On each coil of a 250 kVA transformer, two copper leads run forward one above the other, 15 mm between centres. A short circuit drives them apart. The part wanted here backs the upper lead against a support fixed to the core clamp.
- Lead: 40 mm wide, with a flat top.
- Support: a flat underside 25 mm above the lead.
- Two M10 bolts pass through the whole stack, 60 mm to each side of the lead's centre, and draw it together.
- Load: 9 kA, with a first peak near 23 kA, pushes the lead upward with at most 1.1 kN over its 150 mm run.
- The lead is at 400 V and the bolts may touch earthed parts.
- Mineral oil, up to about 100 °C. The bolts are tightened again after drying.
- 900 a year.

Bolts near the ends and a lead in the middle make this a short beam that must also insulate. Wood could split along its grain at the bolt holes. Laminated pressboard has no such grain and works well in oil, so I saw the block from a strip of it and drill two holes.

The thickness is the 25 mm between lead and support. The block is 30 mm wide. If it had to carry the fault force without help from the support, each bolt would hold 550 N and the bending stress would be 550 x 50/(30 x 25²/6) = 8.8 MPa.

Tightening the bolts bends the block over the lead in the same way, and can do it much harder. At the 45 N m usual for a steel M10, each bolt pulls about 45/(0.2 x 0.010) = 22 500 N. That means 360 MPa without the support's help, and the board would break. So the bolts are tightened to only 3 N m, and to the same again after drying. Each then pulls about 1.5 kN, nearly three times its 550 N share of the fault force, and bends the block with at most 1500 x 50/(30 x 25²/6) = 24 MPa. So light a pull won't keep the nuts from working loose as the transformer hums, so after the last tightening they are set with an oil-proof thread lock.

The 11 mm holes are 120 mm apart and leave 34.5 mm of board between each hole and the lead's edge. At a length of 150 mm, 9.5 mm of material remains round each hole toward the end and the sides. The underside is flat, so the block bears across the lead's full width.

The model, in build123d:

```python
"""Lead block."""

from math import acos, sin, tan
from build123d import *

SIDES = (-1, 1)
CLEAR = {4: 4.5, 5: 5.5, 6: 6.6, 8: 9, 10: 11, 12: 13.5, 16: 18, 20: 21}
LEAD_BLOCK_L = 150
LEAD_BLOCK_W = 30
LEAD_BLOCK_T = 25
LEAD_BOLT_X = 60


def outline(points):
    """A face through (x, y) or (x, y, corner radius)."""
    if sum(a[0] * b[1] - a[1] * b[0] for a, b in zip(points, [*points[1:], points[0]])) < 0:
        points = points[::-1]
    corners = []
    for k, point in enumerate(points):
        here = Vector(*point[:2])
        if len(point) < 3 or not point[2]:
            corners.append([here])
            continue
        a, b = ((Vector(*points[n % len(points)][:2]) - here).normalized() for n in (k - 1, k + 1))
        half, r = acos(a.dot(b)) / 2, point[2]
        corners.append([here + a * (r / tan(half)), here + (a + b).normalized() * (r / sin(half) - r), here + b * (r / tan(half))])
    edges = []
    for corner, following in zip(corners, [*corners[1:], corners[0]]):
        if len(corner) == 3:
            edges.append(Edge.make_three_point_arc(*corner))
        if (following[0] - corner[-1]).length > 1e-6:
            edges.append(Edge.make_line(corner[-1], following[0]))
    return Face(Wire(edges))


def oblong(x0, x1, y0, y1, r=0):
    return [(x0, y0, r), (x1, y0, r), (x1, y1, r), (x0, y1, r)]


def plate(corners, t, holes=()):
    """A flat piece from z = 0 to t, with holes (x, y, diameter)."""
    with BuildPart() as piece:
        with BuildSketch():
            add(outline(corners))
            for x, y, d in holes:
                with Locations((x, y)):
                    Circle(d / 2, mode=Mode.SUBTRACT)
        extrude(amount=t)
    return piece.part


def slab(w, h, t, r=0, holes=()):
    """An oblong plate about the z axis, with corners of radius r."""
    return plate(oblong(-w / 2, w / 2, -h / 2, h / 2, r), t, holes)


t = LEAD_BLOCK_T

result = slab(LEAD_BLOCK_L, LEAD_BLOCK_W, t, holes=[(s * LEAD_BOLT_X, 0, CLEAR[10]) for s in SIDES])
```
